- Carries the belt head of a pipe sander on its gear head. 4,000 a year; outdoor use, steel dust.
- Datum: spindle axis, z up from the neck's lower end (mm).
- Neck: 41.96 across, 14 long, under a shoulder. The arm's angle must be adjustable.
- M8 idler axle at (-216, 0), seated at z 0. Belt load: 280 N at z -30.
- M8 second grip at (-89, -92), seated at z 0. 150 N sideways turns the arm with 19 N m.
- M8 pivot post at (-18, 65), seated at z 2, for a swinging arm.
- That arm's heel (z 2.5 to 8.5) and the spring's leg (z 8.5 to 12.6) both bear on a 9 round at (9.6, 82.7). Outward, the heel meets a dovetailed 14 x 14 x 8 buffer, its face at (2.3, 49.1).
- M5 guard screws at (-153, -45.5) and (-15, -45.5).
- A 50 tube parallel to the spindle comes in to about (-150, 20).

The tube decides the outline. A straight beam from spindle to idler would lie in its way, so the beam is cranked and its edge hollowed to a 35 mm radius. That leaves about 5 mm beside a 50 mm tube.

At 4,000 a year, die casting gives beam, grip bracket, pivot ear and stop peg in one piece. Pockets from above and below leave a 3.5 mm web in the 14 mm depth: an I-section without thick lumps. The collar bore and the axle and grip threads are then cut from below in one set-up, which keeps them parallel.

The collar is slit, with an M6 pinch screw 35 mm from the spindle. At 5 N m it pulls 5/(0.2 x 0.006) = 4.2 kN, and 0.15 x 2 x 4200 x 0.021 = 26 N m exceeds the grip's 19.

The pivot ear is set low, so that the swinging arm can lap over it. One 13 mm high peg stops the heel and, above it, holds the spring's leg.

The model, in FreeCAD:

```python
"""Fixed arm. Heights count from the motor's axis, 47 above the neck's lower end."""

import math
import FreeCAD as App
import Part
from FreeCAD import Vector

NECK_D = 42
STOCK = 0.5  # left on cast faces that are machined
ARM_Z, ARM_T, ARM_DRAFT = -47, 14, 1.5
ARM_TOP = ARM_Z + ARM_T
FIXED_TIP, HANDLE_AT, PIVOT, LUGS = (-216, 0), (-89, -92), (-18, 65), [(-153, -45.5), (-15, -45.5)]
EAR_Z = -45
EAR_T = 7.5
POST_THREAD = 10.5
SWING_OUT, SWING_IN, STOP_D, HEEL_ANGLE, HEEL_TIP = -8, 42, 9, -12, (29, -5, 3)
BUFFER_R, BUFFER_W, BUFFER_T, HEEL_FACE = 24.5, 14, 8, HEEL_TIP[1] - HEEL_TIP[2]
SLIT_ANGLE, SLIT_W, PINCH_R, PINCH_SEAT = 60, 2, 35, 19
Z = Vector(0, 0, 1)


def polar(radius, angle):
    return Vector(radius * math.cos(math.radians(angle)), radius * math.sin(math.radians(angle)), 0)


def level(z, angle=0, at=(0, 0)):
    return App.Placement(Vector(at[0], at[1], z), App.Rotation(Z, angle))


def bends(arcs):
    """Centre, radius, first normal and turn of each bend in an outline.

    The outline runs counter-clockwise by arcs (x, y, radius; negative if hollow) or corners (x, y) and their tangents.
    """
    arcs = [(Vector(a[0], a[1], 0), a[2] if len(a) > 2 else 0) for a in arcs]
    normals = []
    for (p, r), (q, s) in zip(arcs, arcs[1:] + arcs[:1]):
        d = q - p
        normals.append(math.degrees(math.atan2(d.y, d.x) - math.acos(round((r - s) / d.Length, 9))))
    return [(p, r, normals[k - 1], (normals[k] - normals[k - 1]) % (-360 if r < 0 else 360)) for k, (p, r) in enumerate(arcs)]


def rim(arcs, inset=0, z=0):
    """The start, middle and end of each bend, with the outline moved inwards."""
    points = []
    for p, r, normal, turn in bends(arcs):
        if r:
            points.append([p + polar(r - inset, normal + turn * t) + Z * z for t in (0, 0.5, 1)])
        else:
            points.append([p - polar(inset / math.cos(math.radians(turn / 2)), normal + turn / 2) + Z * z] * 3)
    return points


def contour(points):
    """The flat face inside a rim."""
    edges = []
    for k, (start, middle, end) in enumerate(points):
        last = points[k - 1][2]
        if last.distanceToPoint(start) > 1e-6:
            edges.append(Part.LineSegment(last, start).toShape())
        if start.distanceToPoint(end) > 1e-6:
            edges.append(Part.Arc(start, middle, end).toShape())
    return Part.Face(Part.Wire(edges))


def rounded(arcs, radius=2):
    """The outline with its corners rounded."""
    return [a if len(a) > 2 else (p[0].x, p[0].y, radius) for a, p in zip(arcs, rim(arcs, radius))]


def oblong(x0, x1, y0, y1, r=0):
    (x0, x1), (y0, y1) = sorted((x0, x1)), sorted((y0, y1))
    corners = [(x0 + r, y0 + r), (x1 - r, y0 + r), (x1 - r, y1 - r), (x0 + r, y1 - r)]
    return [(*c, r) if r else c for c in corners]


def prism(place, arcs, height, draft=0):
    """The outline extruded from the place, narrowing by the draft angle."""
    root = rim(arcs)
    top = rim(arcs, abs(height) * math.tan(math.radians(draft)), height)
    faces = [contour(root), contour(top)]
    for k, (p, r, normal, turn) in enumerate(bends(arcs)):
        if r:
            slant = Part.LineSegment(root[k][0], top[k][0]).toShape()
            faces.append(slant.revolve(p, Vector(0, 0, r), abs(turn)))
        a, b, c, d = root[k - 1][2], root[k][0], top[k][0], top[k - 1][2]
        if a.distanceToPoint(b) > 1e-6:
            faces.append(Part.Face(Part.makePolygon([a, b, c, d, a])))
    return Part.Solid(Part.Shell(faces)).transformed(place.toMatrix())


def peg(at, way, d, length, draft=0):
    """A round boss or pin of diameter d at its root."""
    if draft:
        return Part.makeCone(d / 2, d / 2 - length * math.tan(math.radians(draft)), length, Vector(at), way)
    return Part.makeCylinder(d / 2, length, Vector(at), way)


def round_floor(pocket, z):
    return pocket.makeFillet(0.8, [e for e in pocket.Edges if abs(e.CenterOfMass.z - z) < 1e-3])


def cored(place, arcs, depth, draft=4):
    """A cast pocket with a rounded floor."""
    return round_floor(prism(place, arcs, depth, draft), place.Base.z + depth)


def arm_pockets():
    """Pockets from above and below that leave an I-section."""
    # centre of the round between the collar's rim and the hollow beside it
    nook = polar(36, math.degrees(math.atan2(19, -51) + math.acos((36**2 + 51**2 + 19**2 - 26.5**2) / (2 * 36 * math.hypot(51, 19)))))
    outlines = [
        # beam, towards the tip
        [(-117.0703, -34.5), (-124.1412, -12.6534), (-166, 23, -39.5), (-201.6016, 0.3973), (-210.7615, -14.2616), (-168, 6, 40.5)],
        # beam, towards the collar
        [(-75.0319, -34.5), (-25, -34.5), (-27, -math.sqrt(36**2 - 27**2), 2), (0, 0, -34), (nook.x, nook.y, 2), (-51, 19, -24.5), (-72.7322, -7.7051)],
        # between the bracket's ribs
        [(-119.9, -12), (-112.6, -34.5), (-79.2, -34.5), (-76.9, -8)],
        # handle bracket
        [(-96.4963, -84.9749), (-83.2480, -83.1130), (-79.6, -39), (-111.2, -39)],
    ]
    return [cored(level(z), rounded(arcs), depth) for arcs in outlines for z, depth in ((ARM_TOP, -4.5), (ARM_Z, 6))]


def arc_slot(radius, first, last, width):
    a, b = polar(radius, first), polar(radius, last)
    return [(0, 0, radius + width / 2), (b.x, b.y, width / 2), (0, 0, width / 2 - radius), (a.x, a.y, width / 2)]


def stop_peg():
    """From the pivot to the peg that holds the spring's leg and stops the swing arm's heel"""
    return App.Rotation(Z, HEEL_ANGLE + SWING_IN).multVec(Vector(HEEL_TIP[0], HEEL_TIP[1], 0) + polar(HEEL_TIP[2] + STOP_D / 2, 60))


def buffer_place():
    return level(EAR_Z, HEEL_ANGLE + SWING_OUT, PIVOT) * level(0, 0, (BUFFER_R, HEEL_FACE))


def buffer_seat():
    """A dovetail pocket that backs on the collar"""
    floor, w = buffer_place(), BUFFER_W / 2
    pocket = [(1.28 - w, 1 - BUFFER_W, 1), (w - 1.28, 1 - BUFFER_W, 1), (w - 1.5, 6 - BUFFER_W), (1.5 - w, 6 - BUFFER_W)]
    return prism(floor, oblong(-w - 3, w + 7, -BUFFER_W - 8.5, 3.5 - BUFFER_W, 1.5), BUFFER_T, ARM_DRAFT), prism(floor, pocket, ARM_TOP - EAR_Z, -ARM_DRAFT)


def fixed_arm_plan():
    """The cranked beam with its collar, and the handle bracket."""
    beam = [(0, 0, 34), (-51, 19, -20), (-166, 23, -35), (*FIXED_TIP, 13.5), (-168, 6, 45), (-11, -34, 5), (-1, -37.2, -3)]
    return beam, [(*HANDLE_AT, 9), (-75.7, -7.5, 3), (-120.7, -12, 3)]


def tip_pockets(at, heading):
    """Coring under an arm's tip, round the axle's boss"""
    return [cored(level(ARM_Z - STOCK, 0, at), arc_slot(8.2, a + 20, a + 160, 3), 8 + STOCK, 3) for a in (heading, heading + 180)]


def collar_pockets():
    """Coring under the collar and behind the guard's lugs"""
    slots = [(arc_slot(27.5, a, b, 6), depth, 0) for a, b, depth in ((SLIT_ANGLE + 19, 118, 15.5), (135, 232, 11.5), (251, SLIT_ANGLE + 310, 15.5))]
    slots += [([(26.5, -7.5, 3), (25, -11.5, 3), (34, -8, 3.5)], 15.5, SLIT_ANGLE)]  # in the long pinch lug
    slots += [(arcs, 15.5, 0) for arcs in ([(-20.5, -32, 2.6), (-10, -34.2, 2)], [(-155, -38, 1.7), (-151, -38, 1.7)])]
    return [cored(level(EAR_Z - EAR_T, angle), arcs, depth, 2.5) for arcs, depth, angle in slots]


def fixed_arm_casting():
    beam, bracket = fixed_arm_plan()
    solids = [prism(level(ARM_Z), arcs, ARM_T, ARM_DRAFT) for arcs in (beam, bracket, *[[(x, y, 5.5), (x, y + 5.5, 5.5)] for x, y in LUGS])]
    solids.append(prism(level(ARM_Z, SLIT_ANGLE), oblong(25, PINCH_R + 7, -PINCH_SEAT - 1, 10, 3), ARM_T, ARM_DRAFT))  # pinch lugs
    stop = Vector(*PIVOT, EAR_Z) + stop_peg()
    ear = [(*PIVOT, 16), (-23, 20, 5), (2, 30, 5), (11, 53, 7), (stop.x, stop.y, 6.5), (-2.5, 80.5, -5)]
    solids.append(prism(level(ARM_Z), ear, EAR_Z - ARM_Z, 3))
    solids.append(prism(level(ARM_Z), ear, EAR_Z - EAR_T - ARM_Z, 3).cut(peg((0, 0, ARM_Z), -Z, 55, EAR_T, -5)))
    solids.append(peg((*PIVOT, ARM_Z), -Z, 18, POST_THREAD + ARM_Z - EAR_Z, 3))
    block, pocket = buffer_seat()
    solids += [peg(stop, Z, STOP_D, 13, ARM_DRAFT), block]
    arm = solids[0].fuse(solids[1:]).removeSplitter()
    core = round_floor(peg((stop.x, stop.y, EAR_Z - EAR_T), Z, 6, 4.5, 10), EAR_Z - EAR_T + 4.5)
    arm = arm.cut([pocket, core])  # the peg's root is cored
    arm = arm.cut(arm_pockets() + [cored(level(ARM_TOP), arc_slot(27.5, 135, 232, 5.5), -4.5)])
    arm = arm.cut(collar_pockets() + tip_pockets(FIXED_TIP, 58))
    arm = arm.fuse([peg((*at, ARM_TOP - 4.5), Z, 6, 0.3, 10) for at in ((-175, -25), (-131, -24), (-96, -24), (-94, -52), (-63, -21), (-41, -26))])  # ejector pads
    return arm.cut(prism(level(ARM_TOP, SLIT_ANGLE), oblong(23.5, 52, -2, 2, 1.2), -ARM_T, 2)).removeSplitter()


pinch, way = polar(PINCH_R, SLIT_ANGLE) + Z * (ARM_Z + ARM_T / 2), polar(1, SLIT_ANGLE - 90)
holes = [peg((0, 0, -60), Z, NECK_D, 30)]
holes += [peg((*at, -60), Z, 8, 30) for at in (FIXED_TIP, HANDLE_AT, PIVOT)]  # M8
holes += [peg((*at, -60), Z, 5, 30) for at in LUGS]  # M5
arm = fixed_arm_casting().cut(holes)
arm = arm.cut([peg(pinch, way, 6.6, PINCH_SEAT), peg(pinch, -way, 6, 12), peg(pinch + way * PINCH_SEAT, way, 12, 3)])  # M6
arm = arm.cut(prism(level(ARM_Z, SLIT_ANGLE), oblong(15, 30, -SLIT_W / 2, SLIT_W / 2), ARM_T))

result = arm.removeSplitter()
Part.show(result)
```
